Please carry the moving end of a cable chain off the back of an upright column. Datum: the column's back face, on its centreline, at the height where the chain's end bracket sits.

The column is 55 mm wide and has two vertical slots for M5 nuts, 19 mm either side of the centreline. The chain is 39 mm wide and its middle runs 51.5 mm behind the column. Its end bracket stands on your part, with two M4 screws from above at 6 mm left of centre, 43.5 and 59.5 mm behind the face. The chain's lower run passes 90 mm beneath.

The chain and its leads load the bracket with up to 20 N while the column shuttles sideways at 1,000 mm/s. Fitters should be able to set its height. 300 yearly.

Height setting comes free if the part bolts to the column's slots, so a simple angle does the job: one leg against the column, one reaching back under the chain. It is laser cut from 2.5 mm S355, bent once and zinc plated.

The upper leg is 73 mm long, which supports the chain's full width out to 71 mm. The lower leg hangs 40 mm down, well above the lower run, with two 5.5 mm holes 38 mm apart for the M5 screws. A width of 52 mm surrounds those holes and stays inside the column's 55 mm.

At the bend, 20 N at 51.5 mm gives about 1,030 N mm on a 52 × 2.5 mm section, or 19 MPa. Two 5.4 mm holes take clinch nuts, since 2.5 mm sheet is thin for M4 threads. Free corners are rounded 3 mm.

The model, in CadQuery:

```python
"""Chain post."""

import math
import cadquery as cq

CLEAR = {3: 3.4, 4: 4.5, 5: 5.5}
PROFILE_BOTTOM = 5.0
SIDE_SLOT_Z = 28.0
FOOT_SLOT_Y = 19.0
TABLE_L, TABLE_T, TABLE_Z = 76.0, 12.0, 67.5
TABLE_TOP = TABLE_Z + TABLE_T
BASE_Z = 47.0
X_AT = 35.0
Y_AT = 300.0
BRACKET_L = 80.0
BRACKET_T = 8.0
CROSS_T = 8.0
BEAM_BACK = Y_AT - TABLE_L / 2 + BRACKET_L - BRACKET_T
COLUMN_BACK = BEAM_BACK + PROFILE_BOTTOM - TABLE_TOP - CROSS_T
BEAM_SLOT_Y = BEAM_BACK + PROFILE_BOTTOM - SIDE_SLOT_Z
END_HOLES = (25.0, 35.0)
END_ROWS = 16.0
X_CHAIN_Y = BEAM_SLOT_Y - END_ROWS / 2
X_CHAIN_MOVING = (4.0, BASE_Z + 264.0)
SHEET_T = 2.5
BEND_R = 4.0
CORNER_R = 3.0
POST_W, POST_REACH, POST_H, POST_SCREWS = 52.0, 73.0, 40.0, 10.0
CLINCH_HOLE = 5.4

POST_NUTS = [(X_CHAIN_MOVING[0] + END_HOLES[0] - X_AT, X_CHAIN_Y - COLUMN_BACK + side * END_ROWS / 2) for side in (-1, 1)]


def angle_section(along_x, along_y):
    """A bent leg along each axis, the outside corner at the origin; a negative length turns it the other way."""
    sx, sy = math.copysign(SHEET_T, along_x), math.copysign(SHEET_T, along_y)
    return (
        cq.Sketch()
        .polygon([(0, 0), (along_x, 0), (along_x, sy), (sx, sy), (sx, along_y), (0, along_y), (0, 0)])
        .vertices(cq.selectors.NearestToPointSelector((sx, sy, 0)))
        .fillet(BEND_R)
        .reset()
        .vertices(cq.selectors.NearestToPointSelector((0, 0, 0)))
        .fillet(BEND_R + SHEET_T)
        .reset()
    )


def corner_edges(part):
    """The edges across a sheet, at the corners of its outline."""
    return part.edges("(|Z and >Y) or (|Y and <Z)")


POST_LEG = cq.Workplane("XZ")
POST_HOLES = [(side * FOOT_SLOT_Y, POST_SCREWS - POST_H) for side in (-1, 1)]

part = cq.Workplane("YZ").placeSketch(angle_section(POST_REACH, -POST_H)).extrude(POST_W / 2, both=True)
part = corner_edges(part).fillet(CORNER_R)
part = part.copyWorkplane(cq.Workplane("XY")).pushPoints(POST_NUTS).hole(CLINCH_HOLE, SHEET_T)
part = part.copyWorkplane(POST_LEG).pushPoints(POST_HOLES).hole(CLEAR[5], SHEET_T)

result = part
```
